Along the back of a machine guard, one horizontal member at deck level and one at the top join two corner posts whose facing sides are 1,370 mm apart. The posts are 40 mm square with 8.2 mm slots and key holes; a middle post of the same section butts on at half length, with an M12 bolt in its end that a 5 mm key must reach through the member. Two clear panes, 4.2 kg each, screw to the outside with M6 screws, and the upper member also holds one edge of a 6 mm roof sheet weighing 4.9 kg. Yearly need: 24.

This member needs a groove for the roof sheet, M6 fixings for panes and end joints that suit slotted posts. A 1,370 mm length of 40 x 40 slotted profile in 6063-T6 provides them with sawing, one cross hole, two tapped ends and anodising.

- **Ends:** M12 threads, 30 mm deep, take central bolts whose heads slide in the posts' slots.
- **Middle:** one 7.5 mm hole at 685 mm runs through from top to bottom, so the key reaches the middle post's bolt. The hole is central, and the rail can serve at top or bottom.
- **Roof edge:** the 6 mm sheet lies on the lower lip of the 8.2 mm slot and needs no strip or clip.
- **Sag:** both panes, half the roof and the rail itself come to about 133 N. Even without the middle post, that bends the rail 5 x 133 x 1,370³ / (384 x 69,000 x 126,000) = 0.5 mm.

The model, in FreeCAD:

```python
"""Rear guard rail, drawn along Z from one end; as fitted, Y is up."""

import FreeCAD as App
import Part
from FreeCAD import Vector

X, Y, Z = Vector(1, 0, 0), Vector(0, 1, 0), Vector(0, 0, 1)
ORIGIN = Vector(0, 0, 0)
TAP_DRILL = {3: 2.5, 4: 3.3, 5: 4.2, 6: 5, 8: 6.8, 12: 10.2}
LENGTH = 1450
BAR, SLOT, LIP, CORNER_CORES, KEY_HOLE, END_THREAD = 40, 8.2, 4.5, 31, 7.5, 30
HALF = BAR / 2
LONG_RAIL = LENGTH - 2 * BAR


def frame_bar(length):
    bar = Part.makeBox(BAR, BAR, length, Vector(-HALF, -HALF, 0))
    corners = [e for e in bar.Edges if abs(e.CenterOfMass.z - length / 2) < 0.01]
    bar = bar.makeFillet(2, corners)

    points = [(HALF, SLOT / 2), (HALF - LIP, SLOT / 2), (HALF - LIP, 10), (11.8, 10), (7.8, 6), (7.8, -6), (11.8, -10), (HALF - LIP, -10),
              (HALF - LIP, -SLOT / 2), (HALF, -SLOT / 2)]
    outline = Part.makePolygon([Vector(x, y, 0) for x, y in points + points[:1]])
    slot = Part.Face(outline).extrude(Z * length)
    cuts = [slot.rotated(ORIGIN, Z, angle) for angle in (0, 90, 180, 270)]

    cuts.append(Part.makeCylinder(TAP_DRILL[12] / 2, length))
    for x in (-CORNER_CORES / 2, CORNER_CORES / 2):
        for y in (-CORNER_CORES / 2, CORNER_CORES / 2):
            cuts.append(Part.makeCylinder(TAP_DRILL[5] / 2, length, Vector(x, y, 0)))
    return bar.cut(cuts)


length = LONG_RAIL
upright = [LONG_RAIL / 2]

member = frame_bar(length)
member = member.cut(Part.makeCylinder(12 / 2, END_THREAD))
member = member.cut(Part.makeCylinder(12 / 2, END_THREAD, Vector(0, 0, length - END_THREAD)))
for z in upright:
    member = member.cut(Part.makeCylinder(KEY_HOLE / 2, BAR, Vector(0, -HALF, z), Y))

result = member.removeSplitter()
Part.show(result)
```
